Four fisheye cameras look out of a robot's tower, one to each side. One ring-shaped housing holds them and closes the tower between a neck below and a cap above.

Heights are from the top of the level aluminium plate inside the tower, which carries the housing.
- Neck and cap are 292 mm square outside, with corners of 75 mm radius; the housing continues that outline. The neck's rim is at 8 mm, the cap's at 111 mm. Foam seals, 1.5 mm thick, are squeezed to 1 mm in both joints.
- The neck is 286 mm square inside. The cap's 285.4 mm spigot reaches down to 105 mm inside the housing. Both are of PA12.
- The plate has four M4 threads for the housing, in a 226 mm square about its middle.
- Lens axes are 60 mm up, in the middle of each side.
- Each camera weighs 110 g. Its flange sits 10 mm behind the outside, with M3 screw holes 38 mm to each side of the lens. A trim ring of 59.7 mm surrounds the lens.
- Wiped daily with disinfectant; 60 a year.

Cameras weigh little, so shape decides here, not strength. The ring has bosses facing inward on all four sides, which a mould could release only with slides. For 60 a year I sinter it in PA12, then fill and paint it.

The visible wall is 3 mm thick and runs from 9 to 110 mm, which leaves the 1 mm joints for the foam. Below it a thinner collar, 284 mm square, drops inside the neck to the plate. Four round feet in its corners take M4 screws with 9 mm washers, driven from above before the cap goes on.

Sintered PA12 scatters by about 0.3%, so the collar can come out 0.9 mm too wide, and the neck as much too narrow. A collar of 285.4 mm would centre the ring, but with only 0.6 mm of room it might not enter the neck. At 284 mm it has 2 mm, which covers both. The feet's holes, 160 mm from the middle, can lie 0.5 mm off. Holes of 4.5 mm would give an M4 screw only 0.25 mm, so mine are 5.5 mm and give 0.75 mm; the washers keep the heads from sinking into them. The ring is lined up with the neck by hand before its screws are tightened.

The cap's spigot, at 285.4 mm, also has only 0.6 mm of room in the ring and may not go in. I ask the cap's designer to shrink it to 284 mm.

Each camera gets a 60 mm opening and two 9 mm bosses whose ends lie 10 mm behind the outside. Their holes for M3 inserts go 7 mm deep, so 3 mm of wall stays closed and no screw shows.

Shallow grooves, 1 mm wide and 0.6 deep, mark a seam on each side of every camera.

The part in CadQuery (millimetres):

```python
"""Camera band. z = 0 is the floor under the robot; the top of the plate that carries the band is at z = 886."""

import cadquery as cq

WALL = 3
RING_HALF = 146
RING_R = 75
BAND_ZS = (894, 997)
GASKET_GAP = 1
BAND_SEAM, BAND_SEAM_X = (1, 0.6), 70  # width and depth; one on each side of a camera
RING_PLATE_Z, RING_PLATE_T = 880, 6
RING_PLATE_TOP = RING_PLATE_Z + RING_PLATE_T
BAND_SCREWS = [(sx * 113, sy * 113) for sx in (-1, 1) for sy in (-1, 1)]
COLLAR_GAP, BAND_HOLE = 1, 5.5  # on each side, in the neck; for M4 with washers. Both take up the scatter of sintered PA12
LENS_Z = 946
RING_LENS_D = 57
RING_CAMERA_SCREW = 38
SIDES = (-1, 1)


def square(z, half, r, height):
    """A block with rounded corners on the centre line that stands on height z."""
    return cq.Workplane("XY", origin=(0, 0, z)).rect(2 * half, 2 * half).extrude(height).edges("|Z").fillet(r)


RING_CAMERA_SCREWS, RING_CAMERA_SEAT = [(s * RING_CAMERA_SCREW, 0) for s in SIDES], 10

low, high = BAND_ZS[0] + GASKET_GAP, BAND_ZS[1] - GASKET_GAP
band = (
    square(low, RING_HALF, RING_R, high - low)
    .union(square(RING_PLATE_TOP, RING_HALF - WALL - COLLAR_GAP, RING_R - WALL - COLLAR_GAP, low - RING_PLATE_TOP))
    .cut(square(low + WALL, RING_HALF - WALL, RING_R - WALL, high - low))
    .cut(square(RING_PLATE_TOP, RING_HALF - 2 * WALL, RING_R - 2 * WALL, high - low))
)

screws = cq.Workplane("XY", origin=(0, 0, RING_PLATE_TOP)).pushPoints(BAND_SCREWS)
band = band.union(screws.circle(22 / 2).extrude(4)).cut(screws.circle(BAND_HOLE / 2).extrude(4))

# The front camera; its workplane looks outwards
camera = cq.Workplane("XZ", origin=(0, -RING_HALF, LENS_Z))
bosses = camera.workplane(offset=-1).pushPoints(RING_CAMERA_SCREWS).circle(9 / 2).extrude(1 - RING_CAMERA_SEAT)
screw_holes = camera.workplane(offset=-RING_CAMERA_SEAT).pushPoints(RING_CAMERA_SCREWS).circle(4 / 2).extrude(7)
lens_hole = camera.circle((RING_LENS_D + 3) / 2).extrude(-WALL)
seams = (
    camera.pushPoints([(s * BAND_SEAM_X, (low + high) / 2 - LENS_Z) for s in SIDES])
    .rect(BAND_SEAM[0], high - low)
    .extrude(-BAND_SEAM[1])
)

for k in range(4):
    band = band.union(bosses.rotate((0, 0, 0), (0, 0, 1), 90 * k))
    for tool in (screw_holes, lens_hole, seams):
        band = band.cut(tool.rotate((0, 0, 0), (0, 0, 1), 90 * k))

result = band
```
